Pivot for a small steel lever in an air gripper. The lever's hub is 8.4 mm long with a 3 H7 bore and stands in the middle of a slot 8.6 mm wide. The aluminium housing is 24 mm thick, with 3 H7 holes right through on both sides of the slot.

An M2.5 set screw presses on the pivot 6.8 mm from mid-thickness and keeps it from moving. The lever swings 19 degrees, 150 times a minute, in grease, and loads the pivot with about 105 N. The housing may be bolted down on either broad face, so nothing can stick out. It must push in by hand from one side. Quantity: 6,000 a year.

Since the hub nearly fills the slot, the pivot is sheared rather than bent: 105 N over two sections of 6.9 mm² is 8 MPa. Strength is no concern, but the hardened hub rubs on it at every stroke. So it is 420 stainless, cut from drawn rod, hardened to 52 HRC and ground centreless.

The diameter is 2.97 mm, which slips through all three holes by hand; the set screw then holds it still. At 22.6 mm long it ends 0.7 mm below each broad face and still fills most of both housing walls. Both ends have a 0.3 mm chamfer to find the holes. It needs no flat or groove, so it can go in either way round.

The model, in OpenSCAD:

```openscad
// Lever shaft.

$fn = 96;

EDGE = 0.3;  // lead-in at both ends
SHAFT_HOLE_D = 3;
SHAFT_D = SHAFT_HOLE_D - 0.03;
SHAFT_L = 22.6;

module shaft() {
    rotate_extrude()
        polygon([
            [0, 0],
            [SHAFT_D / 2 - EDGE, 0],
            [SHAFT_D / 2, EDGE],
            [SHAFT_D / 2, SHAFT_L - EDGE],
            [SHAFT_D / 2 - EDGE, SHAFT_L],
            [0, SHAFT_L]
        ]);
}

shaft();
```
